Rear shell of an action camera that slides into a housing with 59.4 × 40.4 between its ribs. 200,000 a year. Datum: middle of the camera's face; x right, y back, z up, mm.
- Front panel: rests on the rim at y 1.2. Four 4 mm snap tabs catch at y 7.6: top x −2.5 and 20, bottom x 17, left z −12.
- Display 46 × 34.6 × 2, back at y 22.5; clear cover 50 × 35.5 × 1 over it, flush at y 24.5.
- Board and frame: rear face y 7.6; three 1.4 × 5 screws from the front at (±25.3, 15.6) and (25.3, 0.3), with 3 left for the shell.
- Battery bay: rear wall y 20, must not press on the display. Cell 28 × 10.4 enters from below at x −10.3, y 13.3, behind a clip-on door.
- Ø4.6 keys: top (x −17, y 5), left (y 5, z ±5.5).
- Right side: micro-USB (y 4.3, z 7.8), card (y 4.8, z −9.6), Ø10 speaker (y 14.5, z 8).
- Top: microphone (x 6.2, y 3.6), lamps (x −12.4 and −9.2, y 5.1).

Display, frame and board go in from the front, so the shell is a deep tray that one core can form. Four slides make the openings in its sides. I mould it in ABS, which takes snaps and thread-forming screws well; the housing carries the water's load, so 1.2 mm walls will do.

The back is 2 mm thick. A 1 mm recess takes the cover flush, and the remaining 1 mm frames the display, which is taped to it from inside.

Small ribs round the display reach forward to y 20. Those on the left carry the battery bay, so the display stays 0.5 mm clear of it.

The three screw bosses end at y 7.6 and have 1.1 mm pilots for the 1.4 screws. The tabs catch in openings through the walls, which the slides form without undercuts on the core.

The card's slot is widened in the middle, because a fingernail has to push the card in, and again to eject it.

CAD program (CadQuery, mm):

```python
"""Camera shell."""

from math import radians, tan
import cadquery as cq

draft = 0.6
play = 0.2
cam_w, cam_h, cam_d, cam_r, skin = 59, 40, 24.5, 2, 1.2
key_x, key_y, key_pitch = -17, 5, 11
key_d = 4.6
board_t = 1
board_y = 5.6
board_back = board_y + board_t
board_screws = [(-25.3, 15.6), (25.3, 15.6), (25.3, 0.3)]
plate_t = 1
cell_w = 28
cell_t = 10.4
cell_x = -10.3
cell_y = 13.3
bay_w, bay_t = cell_w + 1, cell_t + 1
bay_side, bay_back = cell_x + bay_w / 2 + 1.1, cell_y + bay_t / 2 + plate_t
hatch_x0 = -26.6
clasp_w = 8
clasp_span = 4.15
clasp_x = bay_side + 0.3
screen_w = 46
screen_h = 34.6
cover_w = 50
cover_h = 35.5
cover_r = 2
cover_t = 1
screen_back = cam_d - 2  # the display lies 0.5 clear of the battery bay
usb_z = 7.8
card_z = -9.6
mic_x = 6.2
lamp_x = (-12.4, -9.2)
speaker_at = (14.5, 8)
tab_w = 4
tab_catch = 7.6
screw_l = 5
pilot_d = 1.1
boss_d = 3.2


def front(y):
    """Sketch plane (x, z) that faces forward."""
    return cq.Workplane("XZ", origin=(0, y, 0))


def side(x):
    """Sketch plane (y, z) that faces right."""
    return cq.Workplane("YZ", origin=(x, 0, 0))


def level(z):
    return cq.Workplane("XY", origin=(0, 0, z))


def lean(depth):
    return depth * tan(radians(draft))


def span(plane, u0, u1, v0, v1):
    """Rectangle between two pairs of coordinates."""
    return plane.moveTo((u0 + u1) / 2, (v0 + v1) / 2).rect(abs(u1 - u0), abs(v1 - v0))


def rounded(w, h, r):
    return cq.Sketch().rect(w, h).vertices().fillet(r)


def jacket(off, y0, y1):
    """Drafted block that narrows from y0 to y1 and stands off the camera at the depth of the keys."""
    grow = off + lean(abs(y0 - key_y))
    return (
        cq.Workplane("ZX", origin=(0, y0, 0))
        .placeSketch(rounded(cam_h + 2 * grow, cam_w + 2 * grow, cam_r + grow))
        .extrude(y1 - y0, taper=draft)
    )


def shell_room():
    """The inside of the camera's shell, between its bosses and the display's ribs.."""
    room = jacket(-skin, 0, screen_back)
    boss_l = screen_back - board_back - plate_t
    for x, z in board_screws:
        boss = front(screen_back).moveTo(x, z).circle((boss_d + 0.3) / 2).extrude(boss_l, taper=draft)
        web = span(front(screen_back), x, x * 1.2, z - 0.65, z + 0.65).extrude(boss_l, taper=draft)
        room = room.cut(boss.union(web))
    # the ribs stand proud of the display, and those on the left carry the battery bay
    rib_l = screen_back - bay_back
    room = room.cut(front(screen_back).rarray(screen_w + 6.4, 16, 2, 2).rect(6, 1).extrude(rib_l))
    rib_points = [(x, s * (screen_h / 2 + 2.2)) for x in (-20, 3, 18) for s in (1, -1)]
    return room.cut(front(screen_back).pushPoints(rib_points).rect(1, 4).extrude(rib_l))


def plug_relief():
    """Room for the USB plug's grip, in shell and panel.."""
    return cq.Workplane("XY").box(1, 9, 11).translate((cam_w / 2 + 0.25, board_y - 1.3, usb_z))


part = jacket(0, skin, cam_d).faces(">Y").edges().fillet(1).cut(shell_room())

# openings and screw holes
part = (
    part
    .cut(front(board_back + plate_t).pushPoints(board_screws).circle(pilot_d / 2).extrude(-screw_l))
    .cut(front(cam_d).placeSketch(rounded(cover_w + play, cover_h + play, cover_r)).extrude(cover_t))
    .cut(front(cam_d).rect(screen_w - 4.5, screen_h - 3.5).extrude(cam_d - screen_back))
)

# keys on top and on the left
key_hole = (key_d + 0.4) / 2
left_keys = [(key_y, s * key_pitch / 2) for s in (1, -1)]
part = (
    part
    .cut(level(cam_h / 2 + 1).moveTo(key_x, key_y).circle(key_hole).extrude(-skin - 1.2))
    .cut(side(-cam_w / 2 - 1).pushPoints(left_keys).circle(key_hole).extrude(skin + 1.2))
)

# catches for the tabs
tab_z = cam_h / 2 - skin + 0.9
tab_x = skin - cam_w / 2 - 0.9
part = (
    part
    .cut(
        front(tab_catch - 0.1)
        .pushPoints([(-2.5, tab_z), (20, tab_z), (17, -tab_z)])
        .rect(tab_w + 0.6, 2.2)
        .extrude(-2)
    )
    .cut(front(tab_catch - 0.1).moveTo(tab_x, -12).rect(2.2, tab_w + 0.6).extrude(-2))
)

# micro-USB plug, microSD card and speaker
right = side(cam_w / 2 + 1)
wall = -skin - 1.2
speaker_slots = [(speaker_at[0] + dy, speaker_at[1]) for dy in (-2.2, 0, 2.2)]
part = (
    part
    .cut(right.center(board_y - 1.3, usb_z).placeSketch(rounded(3.6, 8.6, 1)).extrude(wall))
    .cut(right.center(board_y - 0.8, card_z).placeSketch(rounded(1.8, 12, 0.5)).extrude(wall))
    # a fingernail pushes the card in, and again to eject it
    .cut(side(cam_w / 2 + 1).center(board_y - 0.8, card_z).slot2D(7, 4, 90).extrude(wall))
    .cut(side(cam_w / 2 + 1).pushPoints(speaker_slots).slot2D(6, 1.2, 90).extrude(wall))
    .cut(plug_relief())
)

# microphone, and the lamps for recording and charging
lamps = [(x, board_y - 0.5) for x in lamp_x]
part = (
    part
    .cut(level(cam_h / 2 + 1).center(mic_x, board_y - 2).slot2D(3.5, 1.2).extrude(wall))
    .cut(level(cam_h / 2 + 1).pushPoints(lamps).circle(1.4 / 2).extrude(wall))
)

# cell, the door's clasp, and room for a fingernail
bottom = -cam_h / 2 - 1
part = (
    part
    .cut(
        span(level(bottom), hatch_x0, clasp_x + 1.5, cell_y - bay_t / 2, cell_y + bay_t / 2)
        .extrude(skin + 1.4)
    )
    .cut(
        span(level(bottom), clasp_x, clasp_x + clasp_span + 0.05,
             cell_y - clasp_w / 2 - play, cell_y + clasp_w / 2 + play)
        .extrude(skin + 1.4)
    )
    .cut(
        level(bottom)
        .center(clasp_x + clasp_span, cell_y)
        .placeSketch(rounded(5, 4.4, 1.5))
        .extrude(skin + 1.4)
    )
)

result = part
```
